- One of two ears that hold the end of an electric cylinder on a welded steel plate. The cylinder tilts a mast by a few degrees.
- Datum: the pin's axis, 22 mm from the plate.
- The cylinder's eye is 24 mm wide and 26 mm in diameter, with a 10 mm bore. The two ears stand 26 mm apart, and a 10 mm pin with a 42 mm grip crosses both.
- Load: 3 kN peak from the cylinder, push or pull, half on each ear. In one place it acts square to the plate, in the other at about 65 degrees to the plate's normal.
- The two holes of a pair must line up.
- Inside a hood: dust, some damp.
- 800 a year.

The 42 mm grip less the 26 mm gap leaves 8 mm for each ear. It is laser cut from S235 plate and welded by its foot.

The slanted load sets the shape. Its sideways part, 1,500 N × 0.91, acts 22 mm above the weld: 30 N m. The foot is therefore 40 mm wide, and 8 × 40 mm there sees 16 MPa, with the part of the load along the lug included. From the foot the sides taper to a rounded top, which ends 14 mm beyond the axis and leaves 9 mm of steel over the hole.

At the hole the pin presses on 10 × 7.5 mm with 20 MPa.

The hole is reamed to 10 mm after welding, so that both ears of a pair line up whatever the weld does. A 0.5 mm chamfer leads the pin in. The lug is painted with its weldment.

The model, in CadQuery:

```python
"""Clevis lug."""

import cadquery as cq

LEAD = 0.5  # lead-in chamfer
CLEVIS_D = 10
CLEVIS_T = 8
CLEVIS_H = 22
EYE_D = 26


def make_clevis_lug():
    top = EYE_D / 2 + 1
    return (
        cq.Workplane("XY")
        .polyline([(20, -CLEVIS_H), (EYE_D / 2, top), (-EYE_D / 2, top), (-20, -CLEVIS_H)])
        .close()
        .extrude(CLEVIS_T / 2, both=True)
        .edges("|Z and >Y")
        .fillet(EYE_D / 2)
        .faces(">Z")
        .workplane(origin=(0, 0, 0))
        .cskHole(CLEVIS_D, CLEVIS_D + 2 * LEAD, 90)
    )


result = make_clevis_lug()
```
